Main piston of a small air cylinder with a 10 mm bore. Lengths run rearward from its front face, which bears on a flat washer.

- It carries a ring magnet, 9.5 mm outside, 7 mm inside and 4 mm long, behind that washer. The magnet is brittle and must not be clamped.
- It carries a double-acting seal for a 10 mm bore, on a 7 mm groove floor, 1.4 mm wide. The seal must be replaceable from the rear.
- A rod tip of 3.47 mm passes through and is flared to 4.3 mm at the rear face, in a 90° seat, with 1.4 kN.
- An O-ring of 3.5 × 1 mm must seal the rod to this piece.
- Air at up to 1.05 MPa acts on either side; stops pull with 250 N.
- Length up to 12 mm; 8,000 a year.

The hub is 6.9 mm across and 4.2 mm long. The magnet on it is only 4 mm long, so the hub takes the flaring force and the magnet keeps 0.2 mm of play.

Air could leak along the rod, so the hub's front has a recess 5.1 mm across and 1.3 mm deep. It squeezes the O-ring's 1 mm cord to about 0.8 mm, and the washer shuts it in.

The head is 9.8 mm across, 0.1 mm clear of the bore all round. Its groove is 1.8 mm wide, which gives the seal 0.4 mm of play. The rear edge is a 30° lead-in, over which a new seal is stretched. A 90° countersink takes the flared tip.

The piece is 10.5 mm long, turned from 6061-T6 bar. Hub, rim, groove, bore and recess are cut in one chucking, so that seal and rod are concentric.

CAD program (build123d, mm):

```python
"""Rear piston."""

import math
from build123d import *

BORE = 10
EASE, BREAK, CHAMFER = 0.1, 0.2, 0.3
LEAD_ANGLE = 30  # of the seal's lead-in at the rear edge
LEAD_RUN = 1 / math.tan(math.radians(LEAD_ANGLE))
LEAD = CHAMFER * LEAD_RUN
GLAND_W = 1.3
PISTON_D, PISTON_BORE = 9.8, 3.5
PISTON_HEAD_L = 6.3
HUB_D, HUB_L = 6.9, 4.2  # the rivet never loads the magnet
REAR_PISTON_L = HUB_L + PISTON_HEAD_L
PISTON_GROOVE_D = 7
PISTON_GROOVE_W = 1.8
PISTON_GROOVE_Z = HUB_L + 1.2
TIP_GLAND_D = 5.1  # in the hub: its O-ring seals the rod to the piece that carries the piston seal; the washer in front shuts it in
FLARE_D = 4.3
DOWN = (Align.CENTER, Align.CENTER, Align.MAX)


def half_section(points):
    """Sketch of a round piece from (diameter, z) points."""
    with BuildSketch(Plane.XZ) as sketch:
        with BuildLine():
            Polyline([(d / 2, z) for d, z in points], close=True)
        make_face()
    return sketch.sketch


def ring_section(bore, d, z, length, edge=0):
    """Sketch of a plain ring or groove, with chamfered edges if asked."""
    with BuildSketch(Plane.XZ) as sketch:
        with Locations((bore / 2, z)):
            Rectangle((d - bore) / 2, length, align=Align.MIN)
        if edge:
            chamfer(sketch.vertices(), edge)
    return sketch.sketch


def mouths(points, outward):
    """Places of holes on a face."""
    return Locations(*[Plane(point, z_dir=outward) for point in points])


def chamfered_hole(d, depth, edge=CHAMFER):
    """Cuts a flat-bottomed hole with a lead-in at the current places."""
    Hole(d / 2, depth)
    Cone(d / 2, d / 2 + edge, edge, align=DOWN, mode=Mode.SUBTRACT)


end = REAR_PISTON_L
with BuildPart() as piston:
    revolve(half_section([
        (PISTON_BORE, 0), (HUB_D - 2 * EASE, 0), (HUB_D, EASE), (HUB_D, HUB_L),
        (PISTON_D - 2 * CHAMFER, HUB_L), (PISTON_D, HUB_L + CHAMFER), (PISTON_D, end - LEAD),
        (PISTON_D - 2 * CHAMFER, end), (FLARE_D, end), (PISTON_BORE, end - (FLARE_D - PISTON_BORE) / 2)]), Axis.Z)
    revolve(ring_section(PISTON_GROOVE_D, BORE, PISTON_GROOVE_Z, PISTON_GROOVE_W), Axis.Z, mode=Mode.SUBTRACT)
    # The O-ring's recess, and the rod's lead-in at its floor
    for d, z, depth in ((TIP_GLAND_D, 0, GLAND_W), (PISTON_BORE, GLAND_W, HUB_L)):
        with mouths([(0, 0, z)], (0, 0, -1)):
            chamfered_hole(d, depth, BREAK)

result = piston.part
```
